When a drone's tail boom slides onto its spigot, this sprung lever must click in and keep it there until a clamp is tightened; a thumb on its tail frees it. Take the boom's axis as height 0 and the 2 mm pivot pin, at height 12.5, as y 0, with y forward.

The lever works between cheeks 10.2 mm apart. A second 2 mm pin at y 9, height 12.5 is there to limit its swing to 9°. The 12 mm square spigot enters from the front; its top wall, 1 mm thick, has a window 6.6 mm wide from y 12.6 to 17.4. A 6 mm spring stands at y -14 from height 7.7, and gives about 9 N at 8.1 mm long. Behind y -5 the coupler's top is at height 8.5, and so is the floor between the cheeks; the hook reaches the spigot through a 7 mm round hole in that floor, at y 15.2. Inside the spigot, a connector's top lies at height 4.15 from y 10.5 to 14. Outdoor use; 120 a year.

A pull on the boom must close the hook, not lift it. The window's edge lies about 30° below the pivot, atan(7.5/13), so I undercut the hook's holding face by 35° and the pull draws it in. In front, a 24° ramp lets the spigot lift the hook as it enters.

I mill the lever from 6061-T6, 10 mm wide, with its profile cut from the side. The hook alone is narrowed to 4 mm for the 6.6 mm window and the 7 mm round hole.

The stop pin passes through a 3.4 mm hole, 9 mm from the pivot. Its 1.4 mm of play gives 1.4/9 rad, the 9° wanted, and lifts the hook's tip about 0.4 mm clear of the spigot. The tail reaches 25 mm behind the pivot, so a thumb needs only some 10 N. A 6.5 mm blind hole under it seats the spring.

The model, in CadQuery:

```python
"""Coupler rocker: the sprung lever. z is the height from the boom's axis; y runs forward, with the pivot at y -490, so add 490 for the brief's y."""

import math
import cadquery as cq

SIDES = (-1, 1)  # left, right
ROCKER_WIDTH = 10
ROCKER_KEEL = 9.3
ROCKER_TAIL = 15
HOOK_TIP, HOOK_RAKE, HOOK_WIDTH = (-477.5, 4.4), 35, 4  # undercut past 31 degrees, so a pull on the boom draws it in
HOOK_LAND, HOOK_NOSE = 0.7, (-472.7, 6.2)  # the ramp between them is flat enough for the spigot to lift it dry
HOOK_ROOT = HOOK_TIP[0] + (ROCKER_KEEL - HOOK_TIP[1]) * math.tan(math.radians(HOOK_RAKE))
ROCKER_OUTLINE = [(-470, 15, 0.5), (-470, 18.5, 1.5), (-488, 19.5, 20), (-508, 19, 6), (-515, 16.5, 0.6), (-515, ROCKER_TAIL, 0.5),
                  (-493.5, ROCKER_TAIL, 2.2), (-493.5, ROCKER_KEEL, 2), (HOOK_ROOT, ROCKER_KEEL, 2.2), (*HOOK_TIP, 0.2),
                  (HOOK_TIP[0] + HOOK_LAND, HOOK_TIP[1], 1), (*HOOK_NOSE, 0.5), (-472.5, 13.5, 2.2)]
PIVOT = (-490, 12.5)
STOP_HOLE = (-481, 11.8, 3.4)
PIN_HOLE = 2.05
SPRING_Y, SPRING_D, SPRING_SEATS = -504, 6, (7.7, 15.8)
FAR = 1100

outline = cq.Sketch().face(cq.Wire.makePolygon([cq.Vector(y, z) for y, z, _ in ROCKER_OUTLINE], close=True))
for y, z, r in ROCKER_OUTLINE:
    outline = outline.reset().vertices(cq.selectors.NearestToPointSelector((y, z, 0))).fillet(r)
outline.reset()

rocker = (
    cq.Workplane("YZ", origin=(-ROCKER_WIDTH / 2, 0, 0))
    .placeSketch(outline)
    .extrude(ROCKER_WIDTH)
    .copyWorkplane(cq.Workplane("YZ", origin=(ROCKER_WIDTH / 2, 0, 0)))
    .pushPoints([PIVOT])
    .hole(PIN_HOLE)
    .pushPoints([STOP_HOLE[:2]])
    .hole(STOP_HOLE[2])
)

hook_sides = (
    cq.Workplane("XY")
    .pushPoints([(s * (HOOK_WIDTH / 2 + ROCKER_WIDTH) / 2, 0) for s in SIDES])
    .box(ROCKER_WIDTH - HOOK_WIDTH / 2, 2 * FAR, ROCKER_KEEL, centered=(True, True, False))
)
spring_seat = cq.Workplane("XY", origin=(0, SPRING_Y, 0)).circle((SPRING_D + 0.5) / 2).extrude(SPRING_SEATS[1])

result = rocker.cut(hook_sides).cut(spring_seat)
```
